The stabiliser of a drone comes off for transport. Four M5 screws from below hold it, and each needs something solid inside the thin-skinned tail to pull against.

- Two plywood ribs, 3 thick with 78 mm clear between them, stand one on each side of the screw, which is midway. Both can be slotted.
- Inside height at the ribs: 16 mm. A round spar runs past, its surface 11 mm from the screw's axis.
- Each screw clamps through a steel spacer, 7 outside and 5.3 inside, that bears on this part. The screw reaches 8 mm beyond the spacer.
- Clamp 2 kN; flight load up to 150 N a screw.
- The screw is undone at every transport.
- 240 a year, in damp air from -30 to +45 °C.

The spacer's end is only 16 mm², so 2 kN of clamp presses with 122 MPa. Plywood would crush and its thread would wear out, so this is a metal bar: 6061-T6 flat, sawn to length, with one hole for the M5 thread in the middle.

It is 84 long, which spans the gap and fills both ribs' thickness, so the ribs carry it in slots and glue. The section is 12 wide and 8 high. Eight millimetres uses the whole reach of the screw, 1.6 diameters of thread, and leaves wood above and below the slots. Twelve keeps 5 mm clear of the spar.

As a beam it works lightly. Beside the hole 7 mm of width remain, with a section modulus of 75 mm³. A 150 N pull at mid-span gives 150 x 78 / 4 / 75 = 39 MPa.

The model, in build123d:

```python
"""Tail hardpoint."""

from functools import cache
from build123d import *

BAR_L = 84
STAB_BAR_W = 12
STAB_BAR_H = 8
LOW = (Align.CENTER, Align.CENTER, Align.MIN)
HIGH = (Align.CENTER, Align.CENTER, Align.MAX)
CUT = Mode.SUBTRACT


def post(d, height, places, mode=Mode.ADD):
    """Cylinders that rise from each place, or hang from it if the height is negative."""
    with Locations(*places):
        Cylinder(d / 2, abs(height), align=LOW if height > 0 else HIGH, mode=mode)


def bore(d, depth, places):
    post(d, depth, places, CUT)


def hardpoint(w, h, thread):
    with BuildPart() as bar:
        Box(BAR_L, w, h, align=LOW)
        bore(thread, h, [(0, 0, 0)])
    return bar.part


@cache
def make_tail_hardpoint():
    return hardpoint(STAB_BAR_W, STAB_BAR_H, 5)


result = make_tail_hardpoint()
```
